Heights run from the shaft's rear end, z = 0.

- Links a hollow joint's motor to its gear cam at 3,030 rpm, with up to 1.9 N·m.
- A slow tube, 16 outside, runs through it.
- Bearings 20 × 32 × 7: the rear one at z 4.2 to 11.2, slid on; the front one at 41.7 to 48.7, pressed on.
- Ring nut M20 × 0.5, its thread from z 0 to 2.2, tightened to 4 N·m; it clamps the rear bearing and the rotor's hub.
- Rotor hub: bore 21, from z 11.2 to 22.7, with a 2 mm key.
- Cam: bore 22.5, from z 31.7 to 38.7, with a 2 mm key; gear thrust on it 120 N toward the front.
- Lip seals run on 25 diameter at z 25.7 to 29.7, and on 20 diameter from z 50.2 to the front end.
- Grease on the gear side.
- 2,000 a year.

The steps fall away in both directions from a 25 land in the middle. Cam and front bearing go on from the front, hub and rear bearing from the rear, and the land is the shoulder for cam and hub.

A 17 bore clears the slow tube by 0.5. The thinnest wall is then 0.8, under the hub's keyway, where 1.9 N·m gives only about 5 MPa of shear. The reason for 42CrMo4 is wear: the seal tracks are hardened, and the journals and cam seat are ground.

The rear journal is 19.99, so its bearing slides on. The front one is 20.01 and the cam seat 22.52, both light presses. A 1.3 groove in front of the cam takes a 22 mm circlip against the thrust.

The thread runs 2.9 mm, 0.7 past the nut's, so the nut still clamps when it sits a little further on. Two slots across the rear end let a tubular key hold the shaft, so the 4 N·m never reaches the gear.

The part in CadQuery (millimetres):

```python
"""Input shaft. The Z_ sizes, and the heights in KEY_SEATS and the shaft's profile, count from the joint's rearmost point, 22.8 behind the shaft's rear end; the finished part has z = 0 at its rear end."""

import cadquery as cq

HEAD_H = 1.5
COVER_H = 25
HOUSING_H = 20
CARRIER_H = 8.5
Z_COVER = HEAD_H
Z_HOUSING = Z_COVER + COVER_H
Z_CARRIER = Z_HOUSING + HOUSING_H
Z_GAP = Z_CARRIER + CARRIER_H
PILOT_PLAY = 0.02
K5 = 0.01
TRUE_PLAY = 0.01
LEAD = 0.3
BREAK = 0.2
PILOT_H = 1.5
Z_SPLINE = Z_GAP - PILOT_H
CAM_BORE_D = 22.5
CAM_H = 7
Z_CAM = Z_SPLINE + 1
CLIP_SHAFT_D = 22
CLIP_GROOVE_D = 21
CLIP_GROOVE_W = 1.3
Z_CLIP = Z_CAM + CAM_H
B6804 = (20, 32, 7)
INPUT_SEAL = (25, 32, 4)
FRONT_SEAL = (B6804[0], 26, 4)
Z_PLATE_HUB = Z_CAM + CAM_H + 1
Z_FRONT_BEARING, SPRING_H = Z_PLATE_HUB + 2, 1.2
Z_SPRING = Z_FRONT_BEARING + B6804[2]
Z_HUB_FLOOR = Z_SPRING + SPRING_H + 0.3 + FRONT_SEAL[2]
STACK_H = 12
Z_STATOR = Z_HOUSING + 5.5
ROTOR_H = STACK_H + 1
Z_ROTOR = Z_STATOR - (ROTOR_H - STACK_H) / 2
HUB_BORE_D = 21
HUB_H = 8.5
Z_HUB = Z_ROTOR + ROTOR_H + 1 - HUB_H
KEY_W = 2
KEY_L = 6
KEY_SHAFT_H = 1.2
KEY_SEATS = [(HUB_BORE_D, Z_HUB + HUB_H / 2), (CAM_BORE_D, Z_CAM + CAM_H / 2)]  # diameter and height
SHAFT_BORE_D, SHAFT_SLOT_W, SHAFT_SLOT_H, Z_SHAFT_END = 17, 3, 1, Z_HUB_FLOOR - 1
REAR_JOURNAL_D, HUB_SEAT_D, CAM_SEAT_D, FRONT_JOURNAL_D, FRONT_TRACK_D = B6804[0] - TRUE_PLAY, HUB_BORE_D - PILOT_PLAY, CAM_BORE_D + 2 * K5, B6804[0] + K5, FRONT_SEAL[0] - 0.1
NUT_D = 20
Z_FLOOR = Z_HOUSING - PILOT_H
RETAINER_T = 2
Z_REAR_BEARING = Z_FLOOR + RETAINER_T
Z_REAR_SHOULDER = Z_REAR_BEARING + B6804[2]
SHIELD_T = 0.5
Z_SHIELD = Z_FLOOR - SHIELD_T
READER_POST_H = 6
READER_T = 1.2
Z_READER = Z_SHIELD - READER_POST_H - READER_T
CHIP_H = 0.9
READING_GAP = 0.4
Z_RINGS = Z_READER + READER_T + CHIP_H + READING_GAP
MOTOR_RING = (43.2, 54.6, 3)
Z_SHAFT = Z_RINGS + MOTOR_RING[2]

shaft = (
    cq.Workplane("XZ", origin=(0, 0, -Z_SHAFT))
    # bore
    .moveTo(SHAFT_BORE_D / 2 + LEAD, Z_SHAFT_END)
    .lineTo(SHAFT_BORE_D / 2, Z_SHAFT_END - LEAD)
    .lineTo(SHAFT_BORE_D / 2, Z_SHAFT + LEAD)
    .lineTo(SHAFT_BORE_D / 2 + LEAD, Z_SHAFT)
    # rear
    .lineTo(REAR_JOURNAL_D / 2 - LEAD, Z_SHAFT)
    .lineTo(REAR_JOURNAL_D / 2, Z_SHAFT + LEAD)
    .lineTo(REAR_JOURNAL_D / 2, Z_REAR_SHOULDER + 0.3)
    .lineTo(HUB_SEAT_D / 2, Z_REAR_SHOULDER + 1)
    .lineTo(HUB_SEAT_D / 2, Z_HUB + HUB_H)
    .lineTo(INPUT_SEAL[0] / 2 - 0.5, Z_HUB + HUB_H)
    .tangentArcPoint((INPUT_SEAL[0] / 2, Z_HUB + HUB_H + 0.5), relative=False)
    # cam
    .lineTo(INPUT_SEAL[0] / 2, Z_CAM - BREAK)
    .lineTo(INPUT_SEAL[0] / 2 - BREAK, Z_CAM)
    .lineTo(CAM_SEAT_D / 2, Z_CAM)
    .lineTo(CAM_SEAT_D / 2, Z_CLIP - LEAD)
    .lineTo(CLIP_SHAFT_D / 2, Z_CLIP)
    # groove
    .lineTo(CLIP_GROOVE_D / 2, Z_CLIP)
    .lineTo(CLIP_GROOVE_D / 2, Z_CLIP + CLIP_GROOVE_W)
    .lineTo(CLIP_SHAFT_D / 2, Z_CLIP + CLIP_GROOVE_W)
    # front
    .lineTo(CLIP_SHAFT_D / 2, Z_FRONT_BEARING - BREAK)
    .lineTo(CLIP_SHAFT_D / 2 - BREAK, Z_FRONT_BEARING)
    .lineTo(FRONT_JOURNAL_D / 2, Z_FRONT_BEARING)
    .lineTo(FRONT_JOURNAL_D / 2, Z_SPRING)
    .lineTo(FRONT_TRACK_D / 2, Z_SPRING)
    .lineTo(FRONT_TRACK_D / 2, Z_SHAFT_END - 0.6)
    .lineTo(FRONT_TRACK_D / 2 - 0.6, Z_SHAFT_END)
    .close()
    .revolve(360, (0, 0, 0), (0, 1, 0))
)

for seat_d, z in KEY_SEATS:
    shaft = shaft.cut(
        cq.Workplane("YZ", origin=(seat_d / 2 - KEY_SHAFT_H, 0, z - Z_SHAFT))
        .slot2D(KEY_L, KEY_W, 90)
        .extrude(KEY_W)
    )

# a tubular key holds the shaft here against the ring nut
shaft = shaft.cut(
    cq.Workplane("XY").box(2 * NUT_D, SHAFT_SLOT_W, SHAFT_SLOT_H, centered=(True, True, False))
)

result = shaft
```
